Four power devices on a mains board give off 48 W, which this part must pass to a fan's stream in air of up to 40 °C. Against the stream, measured from the fixing hole of a 30 mm wide bridge rectifier, three 15.9 mm wide devices have their holes at 33, 50.5 and 68 mm, and the fan frame begins at 85; all M3 fixing holes are 19 mm from the board's face. Leads enter the board up to 12.5 mm either side of the bridge's hole and 5.5 mm either side of the others. Behind the device face there are 31 mm to the nearest coil and, away from the board, 37.8 mm to another cooler; 3,000 are needed a year.

With air along one axis and devices in a row, an extrusion fits: 6063-T6, sawn to 100 mm, then drilled and tapped. At 300 m a year one die serves.

A 6 mm spine carries the devices and spreads their heat. Seven fins, 22 mm deep, stand behind it, tapering from 1.6 to 1.1 mm with gaps of 2.5 mm at the root and 3 mm at the tips, so the die's tongues are widest where they are held. The section is 28 x 32 mm.

The fins offer 7 x 2 x 22 x 100 = 30,800 mm². At an assumed 40 W/m²K, 48 W lifts the sink 48 / (0.031 x 40) = 39 K above the air, to be tested.

Four M3 holes, 19 mm up, take the device screws. Two more enter the spine from the board at 21.5 and 77 mm, clear of the device leads. The sink ends 3 mm before the fan.

The part in FreeCAD (millimetres):

```python
"""Input sink. x runs with the stream from the middle of the length, so the bridge's hole is at x = 32 and the fan lies toward -x; z = 0 is the board's face."""

import FreeCAD as App
import Part
from FreeCAD import Vector

SINK_W, SINK_H, SPINE, FINS, FIN_ROOT, FIN_TIP, FIN_Z = 28, 32, 6, 7, 1.6, 1.1, 6.5  # the fins point inward, into the fan's stream
DEVICE_Z = 19
DEVICE_PITCH = 17.5
SINKS = {  # length, devices along it, its two screws, place on the board
    "input": (100, [32, *[-1 - DEVICE_PITCH * k for k in range(3)]], [-45, 10.5], (38, 145, -90)),
    "switch": (70, [DEVICE_PITCH * (k - 1.5) for k in range(4)], [-31.5, 31.5], (-38, 160, 90)),
    "diode": (88, [DEVICE_PITCH * (2 - k) for k in range(5)], [-20, 15.5], (-38, 67, 90))}


def sink_section():
    """(y, z) of the extrusion: a spine that carries the devices at y = 0, and tapered fins behind it."""
    pitch = (SINK_H - FIN_Z - FIN_ROOT / 2) / (FINS - 1)
    points = [(0, SINK_H), (0, 0), (-SPINE, 0)]
    for z in (FIN_Z + k * pitch for k in range(FINS)):
        points += [(-SPINE, z - FIN_ROOT / 2), (-SINK_W, z - FIN_TIP / 2), (-SINK_W, z + FIN_TIP / 2), (-SPINE, z + FIN_ROOT / 2)]
    return points


kind = "input"

length, devices, feet, _ = SINKS[kind]
section = [Vector(-length / 2, y, z) for y, z in sink_section()]
sink = Part.Face(Part.makePolygon(section + section[:1])).extrude(Vector(length, 0, 0))

device_holes = [Part.makeCylinder(3 / 2, SPINE + 1, Vector(x, 0, DEVICE_Z), Vector(0, -1, 0)) for x in devices]
sink = sink.cut(device_holes)

for x in feet:
    screw = Vector(x, -SPINE / 2, 0)
    sink = sink.cut(Part.makeCylinder(3 / 2, 8, screw))
    sink = sink.cut(Part.makeCylinder(2.5 / 2, 10, screw))

result = sink
Part.show(result)
```
